The toothed plastic ring that drives a robot's rubber track wears out, and mechanics change it in the field. It slides over a drum and lies against the drum's flange. Design the piece that holds it there from outside.

All diameters are about the wheel's axis.
- Drum: 166 mm outside, and it passes right through your part.
- Plastic ring: bore 166.2, outside 272, 24.1 mm thick.
- Six M6 screws on a 186 mm circle, evenly spaced, go through steel sleeves in the plastic. The sleeves are 10 mm outside and 24 mm long, and your part must come to rest on them.
- The track's lugs reach in to 220 mm diameter beside the plastic ring.

In a sharp turn the lugs push the plastic ring sideways with about 200 N. The place is full of wet mud. We build 200 robots a year with two wheels each.

A flat ring under all six screw heads holds the plastic all the way round, where single washers would bear mostly on the steel sleeves. As it is tightened it squeezes the plastic by 0.1 mm, then meets the steel sleeves, so the screws stay tight without crushing it.

The outside diameter is 208 mm, which leaves 6 mm all round to the track's lugs. The bore is 167 mm, 0.5 mm clear of the drum a side, so the ring comes off by hand even with some dirt in the gap. The six holes are 6.6 mm. Between each hole and the nearer edge there is about 6 mm of metal.

I cut it by laser from 3 mm aluminium 5052-H32. That alloy stands up well to wet mud, and powder coating protects it further. With no folds, threads or turned faces, a spare is cheap to make.

CAD program (build123d, mm):

```python
"""Clamp ring."""

import math
from build123d import *

PLATE_T = 3
CLEAR = {3: 3.4, 4: 4.5, 5: 5.5, 6: 6.6, 8: 9, 10: 11}
DRUM_D = 166
RING_BOLT_R = 93
RING_BOLTS = 6
CLAMP_D = 208


def polar(radius, angle):
    return radius * math.cos(math.radians(angle)), radius * math.sin(math.radians(angle))


def ring_of(radius, count, start=0):
    return [polar(radius, start + k * 360 / count) for k in range(count)]


RING_HOLES = ring_of(RING_BOLT_R, RING_BOLTS, 30)

with BuildPart() as ring:
    with BuildSketch():
        Circle(CLAMP_D / 2)
        Circle(DRUM_D / 2 + 0.5, mode=Mode.SUBTRACT)
        with Locations(*RING_HOLES):
            Circle(CLEAR[6] / 2, mode=Mode.SUBTRACT)
    extrude(amount=PLATE_T)

result = ring.part
```
